- End fitting of an adjustable levelling rod, two per handling arm (600 a year).
- Datum: centre of the pivot bearing, which is 17 x 40 x 16 mm, two-row, sealed, and must be replaceable.
- The pin is bolted to a boss whose face lies 14 mm from the datum. A spacer on that face stands 6 mm high and bears on the bearing's inner ring: its foot is 33 mm across and 4 mm high, the rest 23 mm across.
- The rod's end lies 52 mm from the datum. It has an M14 right-hand thread 34 mm deep, and a lock nut 7 mm thick sits against it.
- Screwing in must shorten the rod by a few millimetres for levelling.
- Load along the rod: under 1 kN in work, 7.5 kN in a rare stop.
- Oil mist; it swings slowly through about 130 degrees.

The bearing needs a closed ring with a shank, strong enough for 7.5 kN. I turn a 52 mm ball and its shank from C45 bar in one piece, then mill two flats 24 mm apart. That leaves 2 mm to the boss.

At its middle the ball has 6 mm of wall round the bearing. Both sides together give about 250 mm², or 30 MPa at the worst load. The M14 thread is the weakest section: 7.5 kN on 115 mm² is 65 MPa.

The bearing goes in from one side against a 4 mm lip, and a circlip in a 42.5 mm groove holds it, so it can be changed. The lip's bore is 35 mm, because the spacer's 33 mm foot reaches 2 mm into it.

The thread runs to 78 mm from the centre, which puts 26 mm into the rod. The 20 mm neck ends at 36 mm and the thread begins at 40, so 5 mm of thread is free behind the nut for adjustment.

CAD program (build123d, mm):

```python
"""Right hand eye. A ball with two flats on a threaded shank along -x; the bearing goes in from +z."""

import math
from collections import namedtuple
from build123d import *

UP = (Align.CENTER, Align.CENTER, Align.MIN)
CUT = Mode.SUBTRACT
LEAD = 0.8
DRILL_POINT = 140


def top(z, x=0, y=0):
    return Plane((x, y, z), (1, 0, 0), (0, 0, 1))


def under(z, x=0, y=0):
    return Plane((x, y, z), (1, 0, 0), (0, 0, -1))


Holes = namedtuple("Holes", "kind face spots steps pitch", defaults=(0,))


def bored(face, *steps, spots=((0, 0),)):
    return Holes("bore", face, spots, steps)


EYE_BEARING = (17, 40, 16)  # 4203, two rows, sealed on both sides; it bears 9.5 kN at rest, and the pitch stop asks 7.5
EYE_D, EYE_W, EYE_LIP, EYE_NECK, EYE_SHANK = 52, 24, 35, (20, 36), 78
CIRCLIP = (42.5, 1.85, 1.75)  # DIN 472 40: groove, its width, the ring
ROD_THREAD = 14


def outline(points, plane=Plane.XY):
    """A closed outline through (x, y) or (x, y, corner radius)."""
    with BuildSketch() as sketch:
        Polygon(*[p[:2] for p in points], align=None)
        for x, y, r in (p for p in points if len(p) > 2):
            fillet(sketch.vertices().sort_by_distance((x, y, 0))[0], r)
    face = sketch.sketch.face()
    return plane * (face if face.normal_at().Z > 0 else -face)


def spun(*points):
    """A body of revolution about z through (r, z) or (r, z, corner radius)."""
    with BuildPart() as part:
        revolve(outline(points, Plane.XZ), Axis.Z)
    return part.part


def at(face, spots):
    return [face.location * Pos(*spot) for spot in spots]


def cut_holes(*sets):
    """Takes sets of holes out of the piece that is being built."""
    tools = []
    for holes in sets:
        mouth = holes.steps[0][0] / 2
        lead = LEAD if holes.kind == "bore" else 0
        profile, z = [(0, 0), (mouth + lead, 0)], -lead
        for d, depth in holes.steps:
            profile += [(d / 2, z), (d / 2, -depth)]
            z = -depth
        point = 0 if holes.kind == "bore" else holes.steps[-1][0] / 2 / math.tan(math.radians(DRILL_POINT / 2))
        tool = spun(*dict.fromkeys(profile), (0, z - point))
        tools += [place * tool for place in at(holes.face, holes.spots)]
    add(tools, mode=CUT, clean=False)


def cut_face(plane, size, height=40):
    """Takes off what stands over a face: in a circle of that diameter, or a (length, width)."""
    with Locations(plane):
        if isinstance(size, tuple):
            Box(*size, height, align=UP, mode=CUT)
        else:
            Cylinder(size / 2, height, align=UP, mode=CUT)


def stepped(*steps, z=0, edge=0.5):
    """The half outline of a shaft of (diameter, length) steps from z upward, with both ends chamfered."""
    points = []
    for d, length in steps:
        points += [(d / 2, z), (d / 2, z + length)]
        z += length
    (r0, z0), (r1, z1) = points[0], points[-1]
    return [(r0 - edge, z0), (r0, z0 + edge), *points[1:-1], (r1, z1 - edge), (r1 - edge, z1)]


def solid(profile):
    return spun((0, profile[0][1]), *profile, (0, profile[-1][1]))


EYE_SHANK_PROFILE = stepped((EYE_NECK[0], EYE_NECK[1] - 10), (ROD_THREAD, EYE_SHANK - EYE_NECK[1]), z=10, edge=1.4)
EYE_SEAT = EYE_W / 2 + EYE_BEARING[2] / 2
EYE_HOLES = {"seat": bored(top(EYE_W / 2), (EYE_BEARING[1], EYE_SEAT), (EYE_LIP, EYE_W + 1))}

with BuildPart() as eye:
    Sphere(EYE_D / 2, rotation=(0, 90, 0))
    add(Rot(0, -90, 0) * solid(EYE_SHANK_PROFILE))
    for face in (top(EYE_W / 2), under(-EYE_W / 2)):
        cut_face(face, 2 * EYE_D)
    cut_holes(*EYE_HOLES.values())
    with Locations((0, 0, EYE_BEARING[2] / 2)):
        Cylinder(CIRCLIP[0] / 2, CIRCLIP[1], align=UP, mode=CUT)

result = eye.part
```
